A desk robot's upper arm links its lift joint to its elbow. Datum: the lift axis, level and across, with the arm folded back level.

- Lift joint: two 19.2 mm horns, faces 37 mm apart, each with four M3 threads on a 14 mm circle. The right one drives, the left one turns freely.
- Elbow axis: parallel, 112.6 mm behind and 28 mm above. Its servo stands tail down, 35.1 mm below that axis, 24.7 mm long fore and aft and 32 mm wide plus 1.5 mm ridges. M2 holes lie 10.25 mm fore and aft of the axis, 29 mm below it on the right and 32.75 mm on the left. Two plugs leave on the left, 15 mm below.
- The arm swings from 10° below level behind, over the top, to 10° below level in front. The fixed sleeve under the lift axis starts 16 mm below it and reaches 17 mm fore and aft. A fixed cup, 30 mm below the axis, reaches 98 mm back, and a cover, 35 mm below, reaches 125 mm back. As the arm pans, a corner of the cup comes 104 mm back; the controller keeps the arm off it.
- The forearm folds forward over the arm, and its underside comes down to 12.0 mm above the lift axis.
- A three-wire lead runs along the left side.
- The lift joint bears 1.95 N m.
- 100 a year, dry room.

The swing and the folded forearm fix the beam's height. With 12 mm on each side of the axis, the underside at 10° comes 12/cos 10° + 17 × tan 10° = 15.2 mm down at the sleeve's edge, and the sleeve starts at 16. The same sum gives 29.5 mm at the cup's rear edge, which leaves 0.5 mm. At the cup's corner it gives 30.5 mm, 0.5 mm too low, so with the arm panned there the controller must stop the swing at 9.5°, which gives 29.6 mm. The tail's lower edge, 128 mm back, comes 12 × cos 10° + 128 × sin 10° = 34.0 mm down, 1 mm over the cover. The top can't rise above 12 mm, because the folded forearm comes down to it.

It is a PLA print that lies flat, so bending runs along the layers. The front end is a fork with cheeks 13.2 mm thick. The horn screws are sunk in them, with 3 mm under the heads. Only the right horn drives, so the right cheek takes the whole 1.95 N m. At its holes that gives about 2.7 MPa in solid PLA.

The elbow servo drops tail first into a pocket that holds its last 19 mm, over a 4.8 mm floor. The pocket is 25.0 mm long, with 0.15 mm crush ribs against the 24.7 mm case. The left wall is cut 4 mm lower at the plugs, and a clip on the left cheek holds the lead. Cradles in the fork stop on the horns' rims and centre the arm before the screws go in.

CAD program (CadQuery, mm):

```python
"""Upper arm."""

import math
import cadquery as cq

SNUG = 0.05                     # a side, round a servo; the printer is set to it with a gauge
LEAD_IN = 0.6
M2_CLEAR = 2.4
M2_HEAD = 4.2
M2_FLOOR = 2
M3_CLEAR = 3.2
M3_HEAD = 6
M3_FLOOR = 3
SERVO_W = 24.7
SERVO_NOSE = 10.1
SERVO_TAIL = 35.1
SERVO_FACE = 16
RIDGE_TOP = 17.5
RIDGE_W = 9
SCREW_Y = 10.25
SCREW_FAR = {1: -29, -1: -32.75}
HORN_D = 19.2
HORN_FACE = 18.5
HORN_CIRCLE = 14
HORN_HOLES = [(HORN_CIRCLE / 2 * math.cos(a), HORN_CIRCLE / 2 * math.sin(a)) for a in map(math.radians, (45, 135, 225, 315))]
CRADLE_R, CRADLE_ARC, CRADLE = HORN_D / 2 + 0.1, 100, [(0, 0), (0, 1.5), (0.9, 1.5), (2.2, 0)]
POCKET_W, POCKET_H, POCKET_END = SERVO_W / 2 + SNUG, SERVO_FACE + SNUG, SERVO_TAIL + 2 * SNUG
GROOVE_W, GROOVE_H = RIDGE_W / 2 + 0.2, RIDGE_TOP + 0.2
CRUSH_H, CRUSH_R, CRUSH_PITCH = 0.15, 2, 27      # crush ribs on a pocket's side walls: height, radius, apart
RIBBED_W = SERVO_W / 2 + CRUSH_H
ELBOW_AT = (-112.6, 0, 28)
SLEEVE_NOTCH = (-20, 11)
CLIP = [(0.7, 2.2), (0.7, 3.8), (4.2, 3.8), (5.6, 2.2), (5.6, -1), (3, -1), (3, 2.2)]
BEAM_H, BEAM_W, BEAM_BEVEL = 12, 31.7, (2.5, 4.5)
UPPER_ARM = [(0, BEAM_W, BEAM_H, 0), (-62, BEAM_W, BEAM_H, 0.65), (-80, 25, BEAM_H, 0.65), (-128, 25, BEAM_H, 0)]
UPPER_CROTCH, UPPER_WINDOW, UPPER_TAIL_BEVEL = (-32, 28), (-96.5, 21, 12), 2.5


def rounds(spots, d, y0, y1):
    """Round holes along -Y, at (x, z) spots."""
    return cq.Workplane("XZ").workplane(offset=y0).pushPoints(spots).circle(d / 2).extrude(y1 - y0)


def teardrops(spots, d, y0, y1):
    """Holes that lie level on the printer, with a teardrop toward the top."""
    k = d / math.sqrt(8)
    face = cq.Workplane("XZ").workplane(offset=y0)
    for x, z in spots:
        face = (
            face.moveTo(x - k, z + k)
            .lineTo(x, z + 2 * k)
            .lineTo(x + k, z + k)
            .threePointArc((x, z - d / 2), (x - k, z + k))
            .close()
        )
    return face.extrude(y1 - y0)


def ruled(sections):
    """A faceted solid through flat outlines of equally many corners."""
    wires = [cq.Wire.makePolygon([cq.Vector(*p) for p in corners], close=True) for corners in sections]
    return cq.Workplane(obj=cq.Solid.makeLoft(wires, True))


def mouth(x0, x1, y0, y1, z):
    """The lead-in chamfer of a square pocket that opens upward at z."""
    return ruled([[(x0 - e, y0 - e, z - depth), (x1 + e, y0 - e, z - depth), (x1 + e, y1 + e, z - depth), (x0 - e, y1 + e, z - depth)]
                  for e, depth in ((LEAD_IN + 0.1, -0.1), (-0.1, LEAD_IN + 0.1))])


def servo_pocket(at, to=SERVO_NOSE + 20):
    """Room for a servo that slides in tail first, with grooves for its ridges.

    The side walls stand off the servo, and two crush ribs on each close the room to the case's width.
    """
    x, y, z = at
    floor = cq.Workplane("XY", origin=(x, y, z - POCKET_END))
    length = to + POCKET_END
    ribs = floor.rarray(SERVO_W + 2 * CRUSH_R, CRUSH_PITCH, 2, 2).circle(CRUSH_R).extrude(length, combine=False)
    room = floor.rect(2 * RIBBED_W, 2 * POCKET_H).extrude(length, combine=False).cut(ribs)
    grooves = (
        cq.Workplane("XY", origin=(x, y, z - POCKET_END))
        .rect(2 * GROOVE_W, 2 * GROOVE_H)
        .extrude(length)
    )
    return room.union(grooves)


def case_screws(at, side):
    return [(at[0] + s * SCREW_Y, at[2] + SCREW_FAR[side]) for s in (1, -1)]


def servo_screw_holes(body, at, reach=30):
    seat = SERVO_FACE + M2_FLOOR
    for side in (1, -1):
        spots = case_screws(at, side)
        body = body.cut(rounds(spots, M2_CLEAR, side * SERVO_FACE, side * seat))
        body = body.cut(teardrops(spots, M2_HEAD, side * seat, side * reach))
    return body


def horn_screw_holes(body, reach=35):
    """Four M3 on the horn's 14 mm circle, and a key hole over the output shaft."""
    seat = HORN_FACE + M3_FLOOR
    for side in (1, -1):
        body = body.cut(rounds(HORN_HOLES, M3_CLEAR, side * HORN_FACE, side * seat))
        body = body.cut(teardrops(HORN_HOLES, M3_HEAD, side * seat, side * reach))
    return body.cut(rounds([(0, 0)], M3_CLEAR, HORN_FACE, reach))


def fork_seats(body, r):
    """Chamfers the inner edges of a fork's round ends, and puts a cradle behind each horn."""
    for side in (1, -1):
        wedge = ((r - LEAD_IN - 0.1, HORN_FACE - 0.1), (r + 0.1, HORN_FACE - 0.1), (r + 0.1, HORN_FACE + LEAD_IN + 0.1))
        chamfer = (
            cq.Workplane("YZ")
            .polyline([(side * b, a) for a, b in wedge])
            .close()
            .revolve(180, (0, 0), (1, 0))
        )
        lip = (
            cq.Workplane("XY")
            .polyline([(-CRADLE_R - out, side * (HORN_FACE - high)) for out, high in CRADLE])
            .close()
            .revolve(CRADLE_ARC, (0, 0), (0, 1))
            .rotate((0, 0, 0), (0, 1, 0), -CRADLE_ARC / 2)
        )
        body = body.cut(chamfer).union(lip)
    return body


def cable_clip(body, at, length):
    """Two hooks that face each other over a lead."""
    for s in (1, -1):
        hook = (
            cq.Workplane("YZ", origin=at)
            .polyline([(v, s * u) for u, v in CLIP])
            .close()
            .extrude(length / 2, both=True)
        )
        body = body.union(hook)
    return body


def beam_section(x, w, top, lean):
    dy, dz = BEAM_BEVEL
    half = [(w - dy, -BEAM_H), (w, dz - BEAM_H), (w, top - dz), (w - dy, top)]
    return [(x + lean * z, y, z) for y, z in [*half, *((-y, z) for y, z in reversed(half))]]


def forked_beam(rows, crotch):
    """A bevelled beam whose round end is a fork over two horns."""
    dy, dz = BEAM_BEVEL
    hub = (
        cq.Workplane("YZ")
        .polyline([(-BEAM_W, 0), (-BEAM_W, BEAM_H - dz), (dy - BEAM_W, BEAM_H), (BEAM_W - dy, BEAM_H), (BEAM_W, BEAM_H - dz), (BEAM_W, 0)])
        .close()
        .revolve(180, (0, 0), (1, 0))
    )
    x, depth = crotch
    gap = (
        cq.Workplane("XY")
        .workplane(offset=-20)
        .moveTo(x, HORN_FACE)
        .lineTo(20, HORN_FACE)
        .lineTo(20, -HORN_FACE)
        .lineTo(x, -HORN_FACE)
        .bezier([(x, -HORN_FACE), (x - depth * 4 / 3, -HORN_FACE * 0.6), (x - depth * 4 / 3, HORN_FACE * 0.6), (x, HORN_FACE)])
        .close()
        .extrude(40)
    )
    beam = ruled([beam_section(*row) for row in rows]).union(hub).cut(gap)
    return horn_screw_holes(fork_seats(beam, BEAM_H))


def arch_window(x, length, half_width):
    """A window through a beam, square at x and round toward the fork."""
    half = cq.Workplane("XY", origin=(x, 0, 0)).box(length + 1, 2 * half_width + 2, 40, centered=(False, True, True))
    return cq.Workplane("XY", origin=(x, 0, -20)).ellipse(length, half_width).extrude(40).intersect(half)


tail = UPPER_ARM[-1][0]
tail_bevel = (
    cq.Workplane("XZ")
    .polyline([(tail, BEAM_H), (tail + UPPER_TAIL_BEVEL, BEAM_H), (tail, BEAM_H - UPPER_TAIL_BEVEL)])
    .close()
    .extrude(BEAM_W, both=True)
)
sleeve_notch = (
    cq.Workplane("XY", origin=(ELBOW_AT[0], 0, ELBOW_AT[2] + SLEEVE_NOTCH[0]))
    .box(2 * SLEEVE_NOTCH[1], BEAM_W, -SLEEVE_NOTCH[0], centered=(True, False, False))
)

arm = (
    forked_beam(UPPER_ARM, UPPER_CROTCH)
    .cut(tail_bevel)
    .cut(arch_window(*UPPER_WINDOW))
    .cut(servo_pocket(ELBOW_AT))
    .cut(mouth(ELBOW_AT[0] - RIBBED_W + LEAD_IN, ELBOW_AT[0] + POCKET_W, -POCKET_H, POCKET_H, BEAM_H))
    .cut(sleeve_notch)
)
arm = servo_screw_holes(arm, ELBOW_AT)
arm = cable_clip(arm, (-27, BEAM_W, 0), 13)

result = arm
```
